We need the arm that carries the rear left rotor of a toy quadcopter. Datum: rotor axis at the body seam, x outboard, z up; mm.
- Body: two 3.6 posts, tops z=1.2, at (−77.2,−8.0) and (−65.7,7.4), with gussets running inboard, tops z=0. 1.7 screws from above.
- Two shaft bushes, 5 outside, 2 long; outer faces z=4.75 and 22.25.
- Motor: 8.5 can, 18.6 long, at x=−13.8, shaft down, face z=4.8, fitted from below; on top a 6.0 brush cap, 1.4 high, where the leads leave. It sheds about 2 W.
- Gear wheel: 24.4 across, z=0.6–3.1; its 4.6 hub reaches z=4.5.
- Cover underneath, out from x=−55; 1.4 screws at x=−50, −26, 14.1.
- LED: 3.8 flange, x=−38, top z=2. Its lens sits in the cover, flange 6.8 across, top z=1; the arm keeps it down.
- Clip-on guard round the rotor housing: seats at radius 13.2, catches at ±49°.
- Propeller sweeps above z=27.5.

Two 1.0 and two 0.6 leads run to the body. Landing pushes up 7 N at the axis. Yearly: 100,000.

The landing moment grows toward the body, so the arm is a tapering ABS channel, 8 mm deep and open below for moulding and wiring. Its side walls thicken from 0.9 mm at the neck to about 1.9 mm at the root. Two diagonal ribs resist twist, and a band ties the two screw eyes together. Heels beside the eyes stand on the gussets, so the screws only see pull.

The pod has a 7 mm post with a 4.94 mm seat at each end for the bushes. They stand 0.25 mm proud and take the rotor's thrust faces.

The motor tower ends at z = 27, below the propeller. Four ribs grip the can with 0.06 mm of interference, and stops above set its height. Four slots in the rim let heat out, and the deep inboard one passes the leads, which then press into forks under the deck. Two jaws hold the LED. Three upright seats and two pips on the pod take the guard.

The model, in CadQuery:

```python
"""Arm rear left."""

import math
import cadquery as cq

WALL = 1.0
THIN_WALL = 0.9
DRAFT = 0.7  # degrees, on posts, ribs and wells
PLAY = 0.15  # between mouldings that nest
GRIP = 0.06
LEAD_IN = 0.3  # chamfer at the mouth of a bore
BODY_SCREW, SMALL_SCREW = (1.7, 6), (1.4, 5)
PILOT, CLEARANCE = 0.78, 0.2  # pilot hole as a share of the diameter; what a through hole adds to it
BOSS_D, WELL_D, SOCKET_DEPTH, WELL_FLOOR = 3.6, 3.8, 1.2, 1.2  # a boss stands in the socket on the end of a well
SMALL_BOSS_D = 3.2
HIP = [(27.6, 13.3, 1.5), (26.8, 51, 16)]  # the side of the body that the arm leaves
DIMPLE_R, DIMPLE_DEPTH = 1, 0.2  # a dimple in the outer panel
ROTOR_X, ROTOR_Y = 78, 76
SWEEP = 38  # degrees off the cross axis
POD_R, NECK_X, NECK_W, ARM_TAPER, ARM_BLANK = 14.4, -15.5, 16, 3, -88
DECK, BEVEL_W, BEVEL_H = 8, 2.8, 2.5
PANEL_MARGIN, PANEL_DEPTH, PANEL_R, PANEL_SLANT = 5.6, 0.7, 1.5, 49
PANEL_XS, PANEL_END, PANEL_GAP = (-43.8, -39.6), -21.5, 2.5  # the bar between the panels; the round end; off the body
TOWER_R, TOWER_H, TOWER_TAPER, TOWER_EDGE_R = 5.4, 27, 3.7, 0.6
SLOT_R, SLOT_W, SLOT_DEPTH, LEAD_SLOT_W, LEAD_SLOT_DEPTH = 3.5, 1.8, 5, 2.4, 14
FRAME_W, FRAME_X, FRAME_H = 12, -3, 0.8  # the low rib between tower and post
SEAT_R, SEAT_ANGLE, SEAT_TURNS, PIP_D, PIP_ANGLE = 13.2, 24, (-90, 0, 90), 1.3, 49  # three seats and two catches for a propeller guard
LUG_X, LUG_R, LUG_H, GEAR_ROOM_R = 14.1, 2, 7, 12.6
LUG_EYE_X, LUG_EYE_D, LUG_EYE_DEPTH = 14.5, 1.3, 0.5
POST_D, POST_BOTTOM, POST_TOP, POST_BORE = 7, 5, 22, 4  # carries the bushes
ROOT_IN, EYE_IN, EYE_SIDE = 10.3, 5.3, 3.2  # root and eyes, measured in from the body's side and from the arm's; the arms are fixed
HEEL_L = 6.6
HEEL_W = 1.6
SPOKES, SPOKE_L = 4, 11.5  # ribs round the bearing post
ROOT_WALL, WALL_GROWTH = 1.9, 55  # the side walls thicken with the bending moment, over this length from the neck
BRACE_W, BRACE_Z = 0.9, 1.15  # two diagonal ribs keep the channel from twisting
TIE_W, TIE_Z = 4, 6.1  # a band under the deck ties the two eyes together
MOTOR_WIRE, LIGHT_WIRE = 1, 0.6  # 26 and 30 AWG, over the insulation
WIRE_Y = 4.7
FORK_XS = (-31, -57)
FORK_Z = -0.8
COVER_H = 2.5
COVER_SCREWS = (-26, -50)
LENS_X = -38
LED_FLANGE_D = 3.8
LED_Z = 2
JAW_X, JAW, KEEPER_GAP = 2.1, (2.2, 1.2), 0.15  # two jaws in the arm grip the LED and keep the lens down
MODULE = 0.4
PINION_TEETH = 9
GEAR_TEETH = 60
MOTOR_X = -MODULE * (PINION_TEETH + GEAR_TEETH) / 2
MOTOR_D, MOTOR_L, MOTOR_CAP_D, MOTOR_CAP_L = 8.5, 20, 6, 1.4  # size 8520 coreless motor
MOTOR_Z = 4.8
BUSH_D = 5
BUSH_L = 2
BUSH_PROUD = 0.25


def tan(degrees):
    return math.tan(math.radians(degrees))


def group(solids):
    return cq.Workplane().newObject(solids)


def turned(solid, angle, x=0):
    """The solid turned about the vertical, then moved along the arm."""
    return solid.moved(cq.Location((x, 0, 0), (0, 0, 1), angle))


def outline(corners, inset=0.0, z=0.0):
    """The wire, at height z, of an anticlockwise plan whose sides are moved in by inset."""
    points = [cq.Vector(x, y, z) for x, y, _ in corners]
    ways = [(b - a).normalized() for a, b in zip(points, points[1:] + points[:1])]
    rounds = []
    for k, (point, corner) in enumerate(zip(points, corners)):
        before, after = ways[k - 1], ways[k]
        turn = math.atan2(before.cross(after).z, before.dot(after))
        point = point + cq.Vector(0, 0, 1).cross(before + after) * (inset / (1 + before.dot(after)))
        radius = corner[2] and max(corner[2] - inset * math.copysign(1, turn), 0.3)
        reach, sag = radius * math.tan(abs(turn) / 2), radius * (1 / math.cos(turn / 2) - 1)
        rounds.append((point - before * reach, point + (after - before).normalized() * sag, point + after * reach))
    edges = []
    for (start, middle, end), following in zip(rounds, rounds[1:] + rounds[:1]):
        if (end - start).Length > 1e-6:
            edges.append(cq.Edge.makeThreePointArc(start, middle, end))
        if (following[0] - end).Length > 1e-6:
            edges.append(cq.Edge.makeLine(end, following[0]))
    return cq.Wire.assembleEdges(edges)


def lofted(*sections):
    return cq.Solid.makeLoft(list(sections), True)


def post(x, y, root, tip, d, draft=DRAFT):
    """A round post, or the pin that cores a well: d across at its tip and wider toward its root."""
    height = abs(tip - root)
    return cq.Solid.makeCone(d / 2 + height * tan(draft), d / 2, height, cq.Vector(x, y, root), cq.Vector(0, 0, tip - root))


def rib(x, y, root, tip, length, width, draft=DRAFT):
    """A rib, or the blade that cores a slot: length along x and width along y at its tip."""
    growth = 2 * abs(tip - root) * tan(draft)
    return (
        cq.Workplane("XY", origin=(x, y, root))
        .rect(length + growth, width + growth)
        .workplane(offset=tip - root)
        .rect(length, width)
        .loft(ruled=True)
        .val()
    )


def brace(start, end, root, tip, width):
    """A rib between two points of the plan."""
    start, end = cq.Vector(start), cq.Vector(end)
    run = end - start
    place = cq.Location(start + run * 0.5, cq.Vector(0, 0, 1), math.degrees(math.atan2(run.y, run.x)))
    return rib(0, 0, root, tip, run.Length, width).moved(place)


def pilot(x, y, mouth, bottom, screw):
    """The cored hole in which a tapping screw forms its thread."""
    return post(x, y, mouth, bottom, PILOT * screw[0] - abs(bottom - mouth) * tan(DRAFT))


def flank_x(inside, y):
    """Where the line that runs so far inside the body's side crosses the arm, at y off its axis."""
    c, s = math.cos(math.radians(SWEEP)), math.sin(math.radians(SWEEP))
    sides = [(px - ROTOR_X, py - ROTOR_Y) for px, py, _ in HIP]
    (ax, ay), (bx, by) = [(px * c + py * s, py * c - px * s) for px, py in sides]
    slope = (bx - ax) / (by - ay)
    return ax + (y - ay) * slope - inside * math.hypot(1, slope)


def arm_half_width(x):
    return NECK_W / 2 + (NECK_X - x) * tan(ARM_TAPER)


def eyes():
    """One eye against each side wall of the arm."""
    ys = [side * (arm_half_width(flank_x(EYE_IN, side * NECK_W / 2)) - EYE_SIDE) for side in (-1, 1)]
    return [(flank_x(EYE_IN, y), y) for y in ys]


def arm_room(x):
    """Half the width between the arm's side walls."""
    return arm_half_width(x) - THIN_WALL - (ROOT_WALL - THIN_WALL) * (NECK_X - x) / WALL_GROWTH


def arm_plan(start=ARM_BLANK):
    """The tapering arm, which flares from its neck into the round pod."""
    flare = math.asin(POD_R / math.hypot(NECK_X, NECK_W / 2)) - math.atan2(NECK_W / 2, -NECK_X)
    half = [(start, arm_half_width(start), 0), (NECK_X, NECK_W / 2, 0), (POD_R, POD_R * math.tan(math.pi / 4 + flare / 2), POD_R)]
    return [(x, -y, r) for x, y, r in half] + half[::-1]


def beam_form(inset=0.0):
    """The arm's plan raised to the deck with a bevel round its flat."""
    slope = math.atan2(BEVEL_H, BEVEL_W)
    wall_h = DECK - BEVEL_H
    return lofted(
        outline(arm_plan(), inset),
        outline(arm_plan(), inset + wall_h * tan(1), wall_h - inset * math.tan((math.pi / 2 - slope) / 2)),
        outline(arm_plan(), BEVEL_W + inset * math.tan(slope / 2), DECK - inset),
    )


def panels():
    """Plans of the two sunk panels on the arm."""
    def edge(x, sign):
        return sign * (arm_half_width(x) - PANEL_MARGIN)

    def slanted(x, sign):
        return x + edge(x, sign) / tan(PANEL_SLANT), edge(x, sign), PANEL_R * 0.7

    near = flank_x(-PANEL_GAP, 0)
    root = [(flank_x(-PANEL_GAP, edge(near, sign)), edge(near, sign), PANEL_R * 1.4) for sign in (1, -1)]
    tip = [(PANEL_END, edge(PANEL_END, sign), edge(PANEL_END, 1) - 0.2) for sign in (-1, 1)]
    return [[*root, slanted(PANEL_XS[0], -1), slanted(PANEL_XS[0], 1)], [slanted(PANEL_XS[1], 1), slanted(PANEL_XS[1], -1), *tip]]


def arm_form(inset=0.0):
    """Beam, pod and motor tower of the arm, before its root is trimmed."""
    form = cq.Workplane(obj=beam_form(inset))
    for plan in panels():
        form = form.cut(lofted(outline(plan, 0.25 - inset, DECK - PANEL_DEPTH - inset), outline(plan, -0.1 - inset, DECK + 0.3)))
    seat = (
        cq.Workplane("XZ")
        .polyline([(POST_D, 4), (SEAT_R - inset, 4), (SEAT_R - inset - 0.1, DECK - inset), (POST_D, DECK - inset)])
        .close()
        .revolve(2 * SEAT_ANGLE - 8 * inset, (0, 0), (0, 1))
    )
    for turn in SEAT_TURNS:
        form = form.union(seat.rotate((0, 0, 0), (0, 0, 1), turn + 4 * inset - SEAT_ANGLE))
    form = form.union(post(MOTOR_X, 0, 4, TOWER_H - inset, 2 * (TOWER_R - inset), TOWER_TAPER))
    if not inset:
        form = form.edges(">Z").fillet(TOWER_EDGE_R)
    return form


def tower_slots():
    """The four cooling slots in the rim of the motor tower; the leads run down in the inboard one."""
    sizes = {0: (SLOT_W, LEAD_SLOT_DEPTH), 90: (SLOT_W, SLOT_DEPTH), 180: (LEAD_SLOT_W, LEAD_SLOT_DEPTH), 270: (SLOT_W, SLOT_DEPTH)}
    return [turned(rib(SLOT_R + 2, 0, TOWER_H + 1, TOWER_H - depth, 4, width - 0.2), turn, MOTOR_X) for turn, (width, depth) in sizes.items()]


def arm_outboard():
    """All that lies outboard of the arm's root."""
    plan = [(flank_x(ROOT_IN, 18), 18, 0), (flank_x(ROOT_IN, -18), -18, 0), (30, -18, 0), (30, 18, 0)]
    return lofted(outline(plan, 0, -1), outline(plan, 40 * tan(1), 39))


def eye_wells():
    return [post(x, y, DECK + 1, SOCKET_DEPTH + WELL_FLOOR, WELL_D - 0.2) for x, y in eyes()]


def crush_rib(tip):
    r = MOTOR_D / 2 - 0.1
    return [(r, tip / 2, 0), (r, -tip / 2, 0), (r + 3, -tip / 2 - 1, 0), (r + 3, tip / 2 + 1, 0)]


def zigzag():
    """The corners of the diagonal ribs: from the nearer eye through each boss for the cover to the other side wall."""
    corners = [cq.Vector(eyes()[1])]
    for x in reversed(COVER_SCREWS):
        way = cq.Vector(x, 0) - corners[-1]
        corners.append(cq.Vector(x, 0) + way * ((arm_room(x) - 0.3) / abs(way.y)))
    return corners


def side_wall(x, y):
    """What thickens a side wall, from the neck to the eye at x, y."""
    plan = [(x, arm_room(x), 0), (NECK_X - 4, arm_room(NECK_X - 4), 0), (NECK_X - 4, POD_R, 0), (x, POD_R, 0)]
    plan = plan if y > 0 else [(px, -py, r) for px, py, r in reversed(plan)]
    return lofted(outline(plan), outline(plan, -DECK * tan(1), DECK))


def fork_places():
    """Where the pairs of leads are gripped, and their width: the motor's on one side of the bosses, the light's on the other."""
    return [*((x, -WIRE_Y, 2 * MOTOR_WIRE) for x in FORK_XS), (FORK_XS[1], WIRE_Y, 2 * LIGHT_WIRE)]


can_top = MOTOR_Z + MOTOR_L - MOTOR_CAP_L
quarters = (45, 135, 225, 315)

# four crush ribs that grip the motor and four stops above it
crush = lofted(outline(crush_rib(0.4), 0, DECK - THIN_WALL), outline(crush_rib(0.8), 0, can_top + 0.5))
stop = rib(MOTOR_CAP_D / 2 + 1.5, 0, TOWER_H, can_top, 2.4, 1.6)
arm = cq.Workplane().union(group([turned(crush, turn, MOTOR_X) for turn in quarters]))
arm = arm.union(group([turned(stop, turn, MOTOR_X) for turn in quarters]))

# eyes, heels and their tie at the root, bosses for the cover, jaws for the LED, spokes under the deck of the pod
spoke = rib(POST_D / 2 + SPOKE_L / 2 - 0.5, 0, DECK, POST_BOTTOM + 0.2, SPOKE_L, WALL)
arm = (
    arm.union(group([post(x, y, DECK, 0, WELL_D + 2 * THIN_WALL) for x, y in eyes()]))
    .union(group([rib(x - HEEL_L / 2, y, DECK, 0, HEEL_L, HEEL_W) for x, y in eyes()]))
    .union(group([brace(*eyes(), DECK, TIE_Z, TIE_W)]))
    .union(group([post(x, 0, DECK, 0, SMALL_BOSS_D) for x in COVER_SCREWS]))
    .union(group([rib(LENS_X + side * JAW_X, 0, DECK, WALL + KEEPER_GAP, *JAW) for side in (1, -1)]))
    .union(group([turned(spoke, 45 + k * 360 / SPOKES) for k in range(SPOKES)]))
)

# thick side walls, diagonal ribs, and forks for the leads
arm = (
    arm.union(group([side_wall(x, y) for x, y in eyes()]))
    .union(group([brace(a, b, DECK, BRACE_Z, BRACE_W) for a, b in zip(zigzag(), zigzag()[1:])]))
    .union(group([rib(x, y, DECK, FORK_Z, THIN_WALL, width + 2 * THIN_WALL) for x, y, width in fork_places()]))
    .cut(group([rib(x, y, FORK_Z - 1, BRACE_Z - 0.05, 2, width - GRIP, 3) for x, y, width in fork_places()]))
)
fork_room = cq.Workplane("XY", origin=(0, 0, -COVER_H / 2)).box(-2 * ARM_BLANK, 2 * POD_R, COVER_H)
arm = arm.intersect(arm_form(THIN_WALL / 2).union(fork_room))
arm = (
    arm.copyWorkplane(cq.Workplane("YX", origin=(LENS_X, 0, WALL + KEEPER_GAP)))
    .pushPoints([(0, 0)])
    .cskHole(LED_FLANGE_D - GRIP, LED_FLANGE_D + 0.3, 82, LED_Z - WALL - KEEPER_GAP)
)
arm = arm.cut(cq.Workplane("XY", origin=(MOTOR_X, 0, 0)).circle((MOTOR_D - GRIP) / 2).extrude(can_top))

# shell, with the rib frame on the pod
arm = (
    arm.union(arm_form().cut(arm_form(THIN_WALL)))
    .union(group([rib((MOTOR_X + 2.5 + FRAME_X) / 2, side * (FRAME_W - THIN_WALL) / 2, DECK - 0.3, DECK + FRAME_H, FRAME_X - MOTOR_X - 2.5, THIN_WALL, 8) for side in (1, -1)]))
    .union(group([rib(FRAME_X - THIN_WALL / 2 + 0.1, 0, DECK - 0.3, DECK + FRAME_H - 0.1, THIN_WALL, FRAME_W - 0.4, 8)]))
    .cut(group(tower_slots()))
)

# bearing post, lug and guard catches
arm = (
    arm.union(group([post(0, 0, DECK - 0.5, POST_TOP, POST_D), post(0, 0, DECK - 0.4, POST_BOTTOM, POST_D)]))
    .union(group([post(LUG_X, 0, 0, LUG_H, 2 * LUG_R - 0.15)]).cut(post(0, 0, -1, DECK, 2 * GEAR_ROOM_R)))
    .union(group([turned(post(POD_R, 0, 0, DECK - BEVEL_H - 1, PIP_D), side * PIP_ANGLE) for side in (1, -1)]))
)

# bores, screw holes and dimples
arm = arm.cut(post(0, 0, POST_BOTTOM - 1, POST_TOP + 1, POST_BORE))
for mouth in (cq.Workplane("YX", origin=(0, 0, POST_BOTTOM)), cq.Workplane("XY", origin=(0, 0, POST_TOP))):
    arm = arm.copyWorkplane(mouth).pushPoints([(0, 0)]).cskHole(BUSH_D - GRIP, BUSH_D + 2 * LEAD_IN, 82, BUSH_L - BUSH_PROUD)
arm = arm.cut(group([*eye_wells(), post(LUG_EYE_X, 0, LUG_H, LUG_H - LUG_EYE_DEPTH, LUG_EYE_D, 10)]))
arm = arm.cut(cq.Workplane("XZ", origin=(COVER_SCREWS[0], 0, DECK - PANEL_DEPTH + DIMPLE_R - DIMPLE_DEPTH)).sphere(DIMPLE_R))
arm = (
    arm.copyWorkplane(cq.Workplane("YX"))
    .pushPoints([(y, x) for x, y in eyes()])
    .cboreHole(BODY_SCREW[0] + CLEARANCE, BOSS_D + PLAY, SOCKET_DEPTH, 3)
)
arm = arm.cut(group([pilot(x, 0, 0, SMALL_SCREW[1] + 0.5, SMALL_SCREW) for x in (*COVER_SCREWS, LUG_X)]))
arm = arm.intersect(arm_outboard())

result = arm
```
